Extreme ultraviolet light passes from a tin plasma source into a scanner's vacuum vessel. The part joins the vessel to a bellows, lets the light through and holds back the source's gas.

Requirements, with distances measured outward from the vessel wall's outer face, on the light's axis:
- At 0: a flat wall of 304L stainless steel with a 100 mm hole
- At 90 mm: the end of a 316L bellows, 158 mm outside and 128 mm inside
- The light narrows toward a focus 30 mm behind the wall's face. Its cone is 46.1 mm across at 90 mm and 11.5 mm at 0; none of it may be cut off
- Hydrogen stands at about 1.5 mbar on the source's side and 0.03 mbar in the vessel; the opening between them must be as small as the light allows
- Air at 1 bar outside; both joints stay leak-tight for good
- Hydrogen plasma and traces of tin inside
- 20 pieces a year

Gas flow and light want opposite things from this opening, so I put the narrow part where the light is narrowest, at the vessel wall.

The throat is a cone 40 mm long, 15 mm across at the wall and 30 mm at its outer end. At its outer end the light measures 11.5 + 34.6 × 40 / 90 = 26.9 mm, which leaves about 1.5 mm all round; at the wall 1.75 mm is left. The wall's own 100 mm hole has 44 times the area of the throat's narrow end, so it would hold back far less gas.

A straight 30 mm throat would be simpler to bore, but it would miss the need for the smallest opening: at the wall the light is only 11.5 mm across, and the straight throat would have four times the cone's area there.

A 30 mm bore right through would cut into the light from 48 mm outward. Beyond the throat the bore therefore steps to 50 mm and widens to 70 mm at the bellows, where the light is 46.1 mm across.

The outside is a plain 159 mm cylinder, which meets the 158 mm bellows. 316L can be welded to both neighbours, so no rubber seal is needed. All the surfaces are round about one axis, so the part is turned and bored from bar.

CAD program (build123d, mm):

```python
"""Focus spool."""

from build123d import *

SPOOL = 230
WELD_NECK = 40
BELLOWS = (158, 128, 100)  # outside, inside, long
SPOOL_STUB = SPOOL - BELLOWS[2] - WELD_NECK
BEAM_PIPE = (159, 3)


def turned(*points, mode=Mode.ADD):
    """A profile of (diameter, z), revolved about z."""
    with BuildSketch(Plane.XZ) as profile:
        Polygon(*[(d / 2, z) for d, z in points], align=None)
    revolve(profile.sketch, Axis.Z, mode=mode)


with BuildPart() as part:
    turned((15, 0), (BEAM_PIPE[0], 0), (BEAM_PIPE[0], SPOOL_STUB), (70, SPOOL_STUB), (50, 40), (30, 40))  # narrows to the intermediate focus, and so parts the two vacuums

result = part.part
```
